A bought positioner of 1.8 kg has to be held in front of an actuator's cover, in line with a horizontal shaft. Origin on the shaft axis: x sideways, y up.

- Cover: four M5 threads at x = ±15, y = ±40. A 50 mm hub turns in the middle, standing 5 mm proud.
- Positioner: its back is 59 mm in front of the cover. Four M6 threads at x = 58 and 74, y = -35 and 5.
- Two round bosses on that back, 10 mm across and 7 mm high, at (32, 24) and (58, 24), must stay clear.
- A 100 mm disc turns on the shaft, 10 to 11.5 mm in front of the cover, and must be seen from above.
- Outdoors, with some pipe vibration.
- 400 a year.

All the positioner's threads lie to one side of the shaft, so a channel open on the other side reaches them and leaves the disc in view. It is laser cut from 5 mm stainless 304 and bent twice, with 5 mm inside radii; no special tooling is needed.

The foot lies on the cover, with a 52 mm hole round the 50 mm hub. The web stands at x = 94 to 99, well outside the disc. It is 66 mm deep in the direction of the weight, so it carries the positioner on edge. The front flange returns to x = 51 and stops at y = 18, 1 mm below the bosses.

The M6 holes end 12 mm before the bend, so bending does not distort them. Holding the positioner from one side leaves it free to twist a little; whether pipe vibration excites that has to be tested.

CAD program (OpenSCAD, mm):

```openscad
// Positioner mount. A channel from the positioner's back, at z = 0, to its foot on the cover.

$fn = 96;
eps = 0.01;

CLEAR_5 = 5.5;
CLEAR_6 = 6.6;
METER_GAP = 59;
FOOT_SCREWS = [30, 80];
MOUNT_T = 5;
MOUNT_X = 51;
MOUNT_BACK = 99;
MOUNT_TOP = 18;
FOOT_X = 34;
FOOT_Y = 48;
FOOT_CORNER = 6;
FOOT_HOLE = 52;
MOUNT_SCREWS = [for (x = [58, 74], y = [-35, 5]) [x, y]];  // the positioner's own side fixing

t = MOUNT_T;
top = METER_GAP;

// Points of a quarter arc about c, from angle a0 to a1
function arc(c, r, a0, a1) =
    let (n = $fn / 4)
    [for (i = [0 : n]) let (a = a0 + (a1 - a0) * i / n) c + r * [cos(a), sin(a)]];

FOOT_SHAPE = concat(
    [[MOUNT_BACK, MOUNT_TOP], [FOOT_X + FOOT_Y - MOUNT_TOP, MOUNT_TOP], [FOOT_X, FOOT_Y]],
    arc([-FOOT_X + FOOT_CORNER, FOOT_Y - FOOT_CORNER], FOOT_CORNER, 90, 180),
    arc([-FOOT_X + FOOT_CORNER, -FOOT_Y + FOOT_CORNER], FOOT_CORNER, 180, 270),
    [[MOUNT_BACK, -FOOT_Y]]
);

// Channel profile, x across and z up
module section() {
    bend_x = MOUNT_BACK - 2 * t;
    polygon(concat(
        [[-FOOT_X, top - t], [-FOOT_X, top]],
        arc([bend_x, top - 2 * t], 2 * t, 90, 0),
        arc([bend_x, 2 * t], 2 * t, 0, -90),
        [[MOUNT_X, 0], [MOUNT_X, t]],
        arc([bend_x, 2 * t], t, -90, 0),
        arc([bend_x, top - 2 * t], t, 0, 90)
    ));
}

module foot() {
    translate([0, 0, -eps])
        linear_extrude(top + 2 * eps)
            polygon(FOOT_SHAPE);
}

module notch() {
    translate([MOUNT_X - MOUNT_BACK / 2, MOUNT_TOP, -top / 2])
        cube([MOUNT_BACK, FOOT_Y, top]);
}

module mount() {
    difference() {
        intersection() {
            rotate([90, 0, 0])
                linear_extrude(2 * (FOOT_Y + eps), center = true)
                    section();
            foot();
        }
        notch();

        translate([0, 0, top - t - eps]) {
            cylinder(d = FOOT_HOLE, h = t + 2 * eps);
            for (x = [-1, 1], y = [-1, 1])
                translate([x * FOOT_SCREWS[0] / 2, y * FOOT_SCREWS[1] / 2, 0])
                    cylinder(d = CLEAR_5, h = t + 2 * eps);
        }

        for (p = MOUNT_SCREWS)
            translate([p[0], p[1], -eps])
                cylinder(d = CLEAR_6, h = t + 2 * eps);
    }
}

mount();
```
